Users type on this cover of a laboratory pump's control panel with wet gloves, and it must keep liquid out of the switches, lamps and display below. It lies in a seat of 226.6 × 68.6 mm, whose middle is the datum, on a 1 mm spacer over a switch board. The switches' tops stand 1.7 mm above the board and close with 1.5 N over 0.15 mm. The spacer has twelve 13 mm holes (x 68, 84, 100; y ±7, ±21), five 12 mm holes (at -74.5, 6.5, and 16.5 mm beside and 13 mm above and below it) and three slots of 14.75 × 10.4 mm (x -95, -74.5, -54; y -20.5). A 91 × 50 × 1.5 mm clear pane lies at x 7, and 2.8 mm lamps, 1.2 mm high, at (-105.5, 23.5) and at x -104, -83.5 and -63, y -17. A thousand a year.

One film without a single opening seals keys, lamps and window together. It is clear polycarbonate, 0.254 mm thick, so light and display show through it. The raised shapes are embossed hot in one stroke, and the outline is routed to 226 × 68 mm, 0.3 mm clear of the seat.

Each key rises 0.85 mm. With the 1 mm spacer its underside lies 1.85 mm above the board, 0.15 mm clear of the switch, so no switch is held closed at rest.

The round keys are 12.5 and 11.5 mm across, which leaves 0.25 mm of free film round each inside its hole. The three long keys are 14.5 × 8 mm. They are narrow and would feel stiffer, so they have 1.2 mm of free film along their sides.

The pane stands 0.5 mm above the spacer. The film rises by the same 0.5 mm over it, and in 3.6 mm domes over the lamps.

The part in build123d (millimetres):

```python
"""Keypad overlay. One unbroken film seals keys, window and lamps."""

import math
from build123d import *

PANEL_W = 226
PANEL_H = 68
PANEL_R = 3
FILM_T = 0.254
PANE_T = 1.5
KEY_SPACER_T = 1
KEY_RISE, KEY_TAPER = 0.85, 40  # each key lies 0.15 clear of the plunger of its 1.5 N switch as soldered, which travels 0.15 mm; a press takes about 4 N
NUMBER_D, ARROW_D, RUN_KEY_W, RUN_KEY_H = 12.5, 11.5, 14.5, 8
NUMBER_X, NUMBER_STEP_X, NUMBER_STEP_Y = 84, 16, 14
ENTER_X, ENTER_Y, ARROW_STEP_X, ARROW_STEP_Y = -74.5, 6.5, 16.5, 13
RUN_Y, RUN_STEP = -20.5, 20.5
NUMBER_KEYS = [(NUMBER_X + (i - 1) * NUMBER_STEP_X, (1.5 - j) * NUMBER_STEP_Y) for j in range(4) for i in range(3)]
ARROW_KEYS = [(ENTER_X + i * ARROW_STEP_X, ENTER_Y + j * ARROW_STEP_Y) for i, j in ((0, 1), (-1, 0), (0, 0), (1, 0), (0, -1))]
RUN_KEYS = [(ENTER_X + i * RUN_STEP, RUN_Y) for i in (-1, 0, 1)]  # stop, pause, start
LAMP_DOME = 3.6
LAMP_SHIFT = (-9, 3.5)
LAMPS = [(-105.5, 23.5), *((x + LAMP_SHIFT[0], y + LAMP_SHIFT[1]) for x, y in RUN_KEYS)]  # power, stop, pause, run
WINDOW_X, WINDOW_W, WINDOW_H, WINDOW_R = 7, 87, 46, 1
PANE_LEDGE = 2
PILLOW_RIM = 0.75
PILLOW_RISE = PANE_T - KEY_SPACER_T  # of the film over pane and lamps


def pane_outline(out=0):
    with BuildSketch() as outline:
        RectangleRounded(WINDOW_W + 2 * (PANE_LEDGE + out), WINDOW_H + 2 * (PANE_LEDGE + out), WINDOW_R + out)
    return outline.sketch


def embossed(top):
    """The keypad's face with its twenty raised keys and its pillows over pane and lamps, solid up to the height top."""
    with BuildPart() as face:
        with BuildSketch(Plane.XY.offset(top)):
            RectangleRounded(PANEL_W + 2 * (FILM_T - top), PANEL_H + 2 * (FILM_T - top), PANEL_R)
        extrude(amount=-FILM_T)
        less = 2 * (FILM_T - top) * math.tan(math.radians((90 - KEY_TAPER) / 2))
        with BuildSketch(Plane.XY.offset(top)):
            with Locations(*NUMBER_KEYS):
                Circle((NUMBER_D - less) / 2)
            with Locations(*ARROW_KEYS):
                Circle((ARROW_D - less) / 2)
            with Locations(*RUN_KEYS):
                SlotOverall(RUN_KEY_W - less, RUN_KEY_H - less)
        extrude(amount=KEY_RISE, taper=KEY_TAPER)
        with BuildSketch(Plane.XY.offset(top)):
            with Locations((WINDOW_X, 0)):
                add(pane_outline(PILLOW_RIM - less / 2))
            with Locations(*LAMPS):
                Circle((LAMP_DOME - less) / 2)
        extrude(amount=PILLOW_RISE, taper=KEY_TAPER)
    return face.part


with BuildPart() as overlay:
    add(embossed(FILM_T))
    add(embossed(0), mode=Mode.SUBTRACT)

result = overlay.part
```
